- Holds the turning nut and the four guides of a robot's lift. 3000 a year, indoors.
- Datum: centre of its foot face, z up.
- Foot: M8 on a 190 mm square; 8 mm dowels at ±(76, 101).
- Nut bearing: 150 x 190 x 20, lower face at z 86, pressed down by a ring with a 1.5 mm recess and twelve M5 on a 206 mm circle. A Ø165 lock ring turns below the bearing.
- Posts: Ø35 at (±154, ±82), each in two bushes 39 x 20 with centres 60 apart; upper ends at z 142, where the posts' flanges stop.
- Steel plates stand at y ±119.
- A 7 mm bundle of camera cables leaves forward at the foot.
- Loads: 10.3 kN down, 1.5 kN m tilting (6.25 kN a bush), 520 N m twisting.
- Mass matters.

The bushes must be parallel to one another, or the posts bind; the screw pushes through a loose spherical end, which forgives a slight tilt of the bearing. One casting lets all these seats be cut in a single set-up after the foot is faced, so nothing is adjusted in assembly.

A356 in the T6 temper keeps the mass down, and sand casting over cores needs no die. Walls have 1.4° of draft. The inner corners between drum, foot, webs and towers have a radius of 4 mm, because the metal can tear at a sharp one as it shrinks.

A drum with 8 mm walls thickens to 16 mm around the bearing, which gives the M5 threads their metal. The seat is 18.3 mm deep; with the ring's recess that leaves 0.2 mm of gap, so the ring squeezes the bearing and not the housing. Four towers with 9.5 mm around the bushes are tied to the drum by webs 16 mm thick at the top. At their foot they stay 4 mm inside the steel plates.

One dowel hole is round and the other a slot, so their spacing isn't critical. A notch 30 mm wide lets the cables out.

CAD program (build123d, mm):

```python
"""Lift housing, in the robot's coordinates: z 0 is the ground, the foot face is at z 39, and +x is forward."""

import math
from build123d import *

BASE_Z = 28
BASE_T = 6
FLOOR = BASE_Z + BASE_T
SEAT_T = 5
SEAT_Z = FLOOR + SEAT_T
HOUSING_DRAFT = 0.025
HOUSING_R = 111
FOOT_T = 14
FOOT_BOLTS = 190
DOWELS = [(76, 101), (-76, -101)]
DOWEL_SLOT = 10
BEARING_D = 190
BEARING_W = 20
BEARING_TOP = 145
BEARING_Z, SEAT_D = BEARING_TOP - BEARING_W, BEARING_D + 0.08
CLAMP_RECESS = 1.5
CLAMP_BOLTS = (103, 12, 15)
CLAMP_Z = BEARING_TOP - CLAMP_RECESS
HOUSING_TOP = CLAMP_Z - 0.2  # below the clamp ring, so that this squeezes the bearing
GUIDE_PITCH = (308, 164)
GUIDE_BUSH_D = 39
GUIDE_SPAN = 80
TOWER_R = 29
TOWER_TOP = 181
TOWER_WEB_T = 16
CORNER_R = 4  # inner corners between drum, foot, webs and towers, where the metal could tear as it shrinks
BITE = 0.1  # how far the rounded pieces reach into their neighbours, so that no faces coincide
GUIDE_SEAT_Z = TOWER_TOP - GUIDE_SPAN


def polar(r, angle):
    return r * math.cos(math.radians(angle)), r * math.sin(math.radians(angle))


def ring(r, count, start=0):
    return [polar(r, start + 360 * k / count) for k in range(count)]


def grid(dx, dy, x=0, y=0):
    return [(x + i * dx / 2, y + j * dy / 2) for i in (-1, 1) for j in (-1, 1)]


def radial(angle, u=0, z=0):
    """An upright plane that faces outward at that angle, u from the centre: its x runs anticlockwise, its y up."""
    return Plane((*polar(u, angle), z), x_dir=(*polar(1, angle + 90), 0), z_dir=(*polar(1, angle), 0))


def turned(profile):
    """A solid of revolution about z, from (radius, z) corners."""
    with BuildPart() as solid:
        with BuildSketch(Plane.XZ):
            with BuildLine():
                Polyline(*profile, close=True)
            make_face()
        revolve(axis=Axis.Z)
    return solid.part


def rods(points, d, z0, z1, mode=Mode.ADD, plane=Plane.XY):
    """Round bosses from z0 to z1 above a plane, in the part that is being built."""
    with Locations(plane), Locations(*[(x, y, (z0 + z1) / 2) for x, y in points]):
        Cylinder(d / 2, abs(z1 - z0), mode=mode)


def holes(points, d, z0, z1, plane=Plane.XY):
    rods(points, d, z0, z1, Mode.SUBTRACT, plane)


def tapered(sections, plane=Plane.XY):
    """A ruled loft through rounded rectangles (height above the plane, width, length, corner radius)."""
    with BuildPart() as solid:
        for z, w, h, r in sections:
            with BuildSketch(plane.offset(z)):
                RectangleRounded(w, h, r)
        loft(ruled=True)
    return solid.part


def outline(corners):
    """A sketch from corners (x, y) or (x, y, radius)."""
    with BuildSketch() as sketch:
        with BuildLine():
            Polyline(*[c[:2] for c in corners], close=True)
        make_face()
        for x, y, r in [c for c in corners if len(c) > 2]:
            fillet(sketch.vertices().sort_by_distance((x, y, 0))[0], r)
    return sketch.sketch


def prism(sketch, z0, z1, plane=Plane.XY):
    with BuildPart() as solid:
        with BuildSketch(plane.offset(z0)):
            add(sketch)
        extrude(amount=z1 - z0)
    return solid.part


CENTRE = [(0, 0)]


def guide_spots():
    return grid(*GUIDE_PITCH)


def guide_places():
    return [(x, y, math.degrees(math.atan2(y, x))) for x, y in guide_spots()]


def wall(r, z, top=BEARING_TOP):
    """A point of a drafted wall of the lift housing, whose radius at the top is r."""
    return r + (top - z) * HOUSING_DRAFT, z


def housing_hollows(stock=0):
    """The drum's inside with the cables' notch, and the inside of each tower below its bushes."""
    low, top, r = SEAT_Z - stock, HOUSING_TOP + stock, GUIDE_BUSH_D / 2 + 3
    drum = turned([(0, low), wall(HOUSING_R - 8, low), wall(HOUSING_R - 8, 100), wall(88, 117), wall(88, top), (0, top)])
    notch = prism(outline([(-15 - stock / 9, low), (15 + stock / 9, low), (13, SEAT_Z + 18, 8), (-13, SEAT_Z + 18, 8)]), 95, 132, Plane.YZ)
    return [drum + notch, *[Pos(*p) * turned([(0, low), wall(r, low, GUIDE_SEAT_Z), (r, GUIDE_SEAT_Z), (0, GUIDE_SEAT_Z)]) for p in guide_spots()]]


def drafted(sections):
    """A ruled loft through outlines (height, corners)."""
    with BuildPart() as solid:
        for z, corners in sections:
            with BuildSketch(Plane.XY.offset(z)):
                add(outline(corners))
        loft(ruled=True)
    return solid.part


def rising(half, z, top=BEARING_TOP):
    """Half the section of a drafted wall where it rises from a face at height z, with a rounded inner corner."""
    edge = half + 2 * CORNER_R
    return [(edge, z - CORNER_R), (edge, z - BITE), (*wall(half - BITE, z - BITE, top), CORNER_R), wall(half - BITE, z + CORNER_R, top)]


def rising_round(r, z, top=BEARING_TOP):
    """The same for a round wall."""
    with BuildPart() as solid:
        with BuildSketch(Plane.XZ):
            add(outline([(0, z - CORNER_R), *rising(r, z, top), (0, z + CORNER_R)]))
        revolve(axis=Axis.Z)
    return solid.part


def face_with(z, walls):
    """All that lies below a face at height z, with the walls that rise from it."""
    with BuildPart() as solid:
        add(turned([(0, 0), (200, 0), (200, z), (0, z)]))
        add(walls)
    return solid.part


def leaving(r, t):
    """Where a web of half thickness t leaves a round wall of radius r: a point just inside that wall, and the corner to be rounded."""
    a = math.asin((t + CORNER_R) / (r + CORNER_R))
    c, s = math.cos(a), math.sin(a)
    return [(r * c - s, r * s + c), ((r - t * s) / c, t, CORNER_R)]


def web_plan(z):
    """A web along +x at height z, its sides curving into drum and tower."""
    t, out = wall(TOWER_WEB_T / 2, z)[0], math.hypot(*GUIDE_PITCH) / 2
    drum, tower = leaving(wall(HOUSING_R - BITE, z)[0], t), leaving(wall(TOWER_R - BITE, z, TOWER_TOP)[0], t)
    half = drum + [(out - x, *rest) for x, *rest in tower[::-1]]
    return [(x, -y, *r) for x, y, *r in half] + half[::-1]


def housing_web(low):
    """A web along +x, whose top curves up into drum and tower."""
    top, out = BEARING_TOP - 6, math.hypot(*GUIDE_PITCH) / 2
    with BuildPart() as web:
        add(drafted([(z, web_plan(z)) for z in (low, top + 2 * CORNER_R)]))
        add(face_with(top, [rising_round(HOUSING_R, top), Pos(out, 0) * rising_round(TOWER_R, top, TOWER_TOP)]), mode=Mode.INTERSECT)
    return web.part


def foot_side(x, y, z):
    """The foot's side at height z, where the web toward the tower at x, y leaves it."""
    w, t, out = wall(108 - BITE, z)[0], wall(TOWER_WEB_T / 2 - 2 * BITE, z)[0], math.hypot(x, y)
    sx, sy, c, s = math.copysign(1, x), math.copysign(1, y), abs(x) / out, abs(y) / out
    corners = [(100, 40), (w, 40), (w, (w * s - t) / c, CORNER_R), (150 * c + t * s, 150 * s - t * c),
               (150 * c - t * s, 150 * s + t * c), (w, (w * s + t) / c, CORNER_R), (w, 85), (100, 85)]
    return [(sx * u, sy * v, *r) for u, v, *r in corners][::round(sx * sy)]


def housing_foot(low):
    """The foot, with rounded corners toward drum and webs. The drum leaves its sides at only 13 degrees, which needs no radius."""
    top = SEAT_Z + FOOT_T + 1.5
    heights, side = (low, top + 2 * CORNER_R), rising(TOWER_WEB_T / 2, top)
    section = outline(side + [(-t, *rest) for t, *rest in side[::-1]])
    webs = [prism(section, 100, math.hypot(x, y), radial(angle)) for x, y, angle in guide_places()]
    with BuildPart() as base:
        add(tapered([(z, 2 * wall(108, z)[0], 2 * wall(108, z)[0], wall(12, z)[0]) for z in heights]))
        for x, y in guide_spots():
            add(drafted([(z, foot_side(x, y, z)) for z in heights]))
        add(face_with(top, [rising_round(HOUSING_R, top), *webs]), mode=Mode.INTERSECT)
    return base.part


def housing_outside(stock=0):
    """Drum, foot and four guide towers, with that much metal left on the top and bottom faces."""
    low, top = SEAT_Z - stock, HOUSING_TOP + stock
    base, web = housing_foot(low), housing_web(low)
    with BuildPart() as casting:
        add(turned([(0, low), wall(HOUSING_R, low), wall(HOUSING_R, top), (0, top)]))
        add(base)
        for _, _, angle in guide_places():
            add(Rot(0, 0, angle) * web)
        with Locations(*guide_spots()):
            add(turned([(0, low), wall(TOWER_R, low, TOWER_TOP), wall(TOWER_R, TOWER_TOP + stock, TOWER_TOP), (0, TOWER_TOP + stock)]))
    return casting.part


foot = SEAT_Z + FOOT_T
with BuildPart() as housing:
    add(housing_outside())
    add(housing_hollows(), mode=Mode.SUBTRACT)
    holes(CENTRE, SEAT_D, BEARING_Z, HOUSING_TOP)
    holes(guide_spots(), GUIDE_BUSH_D, GUIDE_SEAT_Z, TOWER_TOP)
    chamfer([e for e in housing.edges().filter_by(GeomType.CIRCLE) if e.arc_center.Z > BEARING_Z + 1 and round(2 * e.radius) in (BEARING_D, GUIDE_BUSH_D)], 0.5)
    holes(ring(*CLAMP_BOLTS), 5, HOUSING_TOP - 12, HOUSING_TOP)
    holes(grid(FOOT_BOLTS, FOOT_BOLTS), 9, SEAT_Z, foot)
    holes(grid(FOOT_BOLTS, FOOT_BOLTS), 16, foot, foot + 2)
    holes(DOWELS[:1], 8, SEAT_Z, foot + 2)
    with BuildSketch(Plane.XY.offset(SEAT_Z)):
        with Locations(DOWELS[1]):
            SlotOverall(DOWEL_SLOT, 8.02, rotation=math.degrees(math.atan2(*DOWELS[0][::-1])))  # points at the first dowel
    extrude(amount=FOOT_T + 2, mode=Mode.SUBTRACT)

result = housing.part
```
